We need the post that holds a drone's top deck above its mid plate. There are four in each craft and 4,000 a year, and one part must serve all four places.

The plates' facing sides are 25 mm apart. M3 screws enter from both ends: from above they reach 4 mm into the post, from below 4.5 mm at two places and 5.5 mm at the other two. The deck's edge is 4 mm from the post's axis, so stay inside that.

Two soft mouldings are pushed down over the posts and hold by gripping their outsides. They will be bored to suit your size, but they need a smooth surface without steps.

The deck carries 1.5 kg. At full thrust that presses down with 72 N; assume that one post takes it all. Use is outdoors, from -20 to 50 °C.

The post is a plain round bar, because the mouldings have to slide over it and grip anywhere along its length. Bright 5 mm bar in 6061-T6 already has the right outside, so the lathe only faces, chamfers, drills and taps it. Black anodising protects it outdoors.

A 5 mm diameter leaves 1 mm of wall round an M3 thread. The weakest section is the chamfered end, π/4 × (4.4² - 3²) = 8.1 mm², so 72 N makes about 9 MPa. A steel post would be heavier for no use.

Both ends are alike: 7 mm of thread in a hole 8.5 mm deep. That takes the longest reach of 5.5 mm with room to spare, and the post can't be fitted the wrong way up. The two holes leave 8 mm of solid bar between them. The 0.3 mm chamfers let the soft bores start without being cut.

The part in build123d (millimetres):

```python
"""Standoff."""

from build123d import *

STANDOFF_D, STANDOFF_L, STANDOFF_THREAD = 5, 25, 7
M3_TAP = 3
M3_DRILL = 2.5
UP = (Align.CENTER, Align.CENTER, Align.MIN)

with BuildPart() as post:
    Cylinder(STANDOFF_D / 2, STANDOFF_L, align=UP)
    chamfer(post.edges().filter_by(GeomType.CIRCLE), 0.3)
    with Locations(Location((0, 0, STANDOFF_L)), Location((0, 0, 0), (180, 0, 0))):
        Hole(M3_TAP / 2, STANDOFF_THREAD)
        Hole(M3_DRILL / 2, STANDOFF_THREAD + 1.5)

result = post.part
```
